Inside a driverless truck, battery and hydraulic pump stand above the drive. Design what they stand on, with its top at z 700. Coordinates: x from the middle, y rearward from the wall fronts, z from the floor.

The battery (40 kg, 440 x 200 mm) is centred at −90, 50, with M6 fixings on 330 x 222. The pump (11 kg) is at 220, 135, with M6 on 150 x 100; its 120 mm tank hangs 180 mm below. A 13.4 mm hose passes at 105, 187, and the drive's cables rise near y 191, between x −195 and −10.

You can fix to frame plates with outer faces at x ±323 and M8 threads at y 250, z 665 and y 295, z 600. A bulkhead's top edge lies at z 697, y 219 to 225. The drive turns below, up to z 651 round 0, 45. The front cover begins at y −95. Expect 3 g shocks. 300 a year.

The weight stands in front of its fixings, so the shelf is a bracket. I fold it from 3 mm S235, zinc plated, with deep sides that reach back over the frame plates. The rear edge also rests on the bulkhead.

About 102 Nm acts at the screws, 58 Nm of it on the battery's side. Where a side passes the bulkhead it is 115 mm deep: 58 Nm / 6,600 mm³ = 9 MPa, or 26 MPa at 3 g. Toward the front the sides taper to 32 mm, since the moment falls off. A 32 mm front lip stiffens the edge and stays 17 mm above the drive.

A 124 mm hole lets the tank through, and 8.7 mm holes take clinch nuts, because 3 mm is too thin for M6 threads. The hose has a 32 mm hole and the cables a 220 x 36 mm slot, both with room for rubber edging.

CAD program (CadQuery, mm):

```python
"""Shelf. x and y are the brief's; z = 0 is the shelf's top, 700 above the floor."""

import cadquery as cq

HOSE_HOLE = 32
CLINCH = {4: (5.4, 7.9, 2), 5: (6.4, 8.7, 2), 6: (8.7, 11, 4)}  # self-clinching nuts: hole, body and height
CLINCH_HOLE = {d: sizes[0] for d, sizes in CLINCH.items()}
MAST_X = 313
MAST_Y = 225
MAST_W = 95
MAST_BACK = MAST_Y + MAST_W
FRAME_T = 10
BULKHEAD_T = 6
FRAME_X = MAST_X + FRAME_T
BULKHEAD_Y = MAST_Y - BULKHEAD_T
SHELF_Z, SHELF_T, SHELF_FRONT, SHELF_SCREWS = 700, 3, -80, ((250, 665), (295, 600))
SHELF_WAY = (-100, 191)
SHELF_SLOT = (220, 36)
PACK_AT, PACK_PITCH = (220, 135), (150, 100)
HOSE_X = 105
HOSE_Y = 187
BATTERY_AT = (-90, 50)
BATTERY_PITCH = (330, 222)
CLEAR = {3: 3.4, 4: 4.5, 5: 5.5, 6: 6.6, 8: 9, 10: 11, 12: 13.5}
SIDES = (-1, 1)


def corners(pitch, middle=(0, 0)):
    return [(middle[0] + a * pitch[0] / 2, middle[1] + b * pitch[1] / 2) for a in SIDES for b in SIDES]


SHELF_NUTS = corners(PACK_PITCH, PACK_AT) + corners(BATTERY_PITCH, BATTERY_AT)

x, fold = FRAME_X + SHELF_T, 2 * SHELF_T

shelf = (
    cq.Workplane("XZ", origin=(0, SHELF_FRONT + fold, 0))
    .moveTo(x, -125)
    .lineTo(x, -fold)
    .tangentArcPoint((x - fold, 0), relative=False)
    .lineTo(fold - x, 0)
    .tangentArcPoint((-x, -fold), relative=False)
    .lineTo(-x, -125)
    .lineTo(-FRAME_X, -125)
    .lineTo(-FRAME_X, -fold)
    .tangentArcPoint((fold - x, -SHELF_T), relative=False)
    .lineTo(x - fold, -SHELF_T)
    .tangentArcPoint((FRAME_X, -fold), relative=False)
    .lineTo(FRAME_X, -125)
    .close()
    .extrude(-(MAST_Y - SHELF_FRONT - fold - 1))
)

for side in SIDES:  # the sides reach back over the frame plates
    y0, y1, z0, z1 = BULKHEAD_Y, MAST_BACK - 3, -125, -fold - 4
    shelf = shelf.union(
        cq.Workplane("XY")
        .box(SHELF_T, y1 - y0, z1 - z0)
        .translate((side * (FRAME_X + SHELF_T / 2), (y0 + y1) / 2, (z0 + z1) / 2))
    )

shelf = shelf.cut(
    cq.Workplane("YZ")
    .polyline([(SHELF_FRONT, -32), (SHELF_FRONT, -130), (BULKHEAD_Y - 25, -130)])
    .close()
    .extrude(x + 1, both=True)
)

front_lip = (
    cq.Workplane("YZ")
    .moveTo(SHELF_FRONT + 10, 0)
    .lineTo(SHELF_FRONT + fold, 0)
    .tangentArcPoint((SHELF_FRONT, -fold), relative=False)
    .lineTo(SHELF_FRONT, -32)
    .lineTo(SHELF_FRONT + SHELF_T, -32)
    .lineTo(SHELF_FRONT + SHELF_T, -fold)
    .tangentArcPoint((SHELF_FRONT + fold, -SHELF_T), relative=False)
    .lineTo(SHELF_FRONT + 10, -SHELF_T)
    .close()
    .extrude(x - fold - 4, both=True)
)
shelf = shelf.union(front_lip)

openings = (
    cq.Workplane("XY")
    .pushPoints([PACK_AT])
    .circle(62)
    .pushPoints(SHELF_NUTS)
    .circle(CLINCH_HOLE[6] / 2)
    .pushPoints([SHELF_WAY])
    .slot2D(*SHELF_SLOT)
    .pushPoints([(HOSE_X, HOSE_Y)])
    .circle(HOSE_HOLE / 2)
    .extrude(-SHELF_T)
)
screws = (
    cq.Workplane("YZ")
    .pushPoints([(y, z - SHELF_Z) for y, z in SHELF_SCREWS])
    .circle(CLEAR[8] / 2)
    .extrude(x + 1, both=True)
)

result = shelf.cut(openings).cut(screws)
```
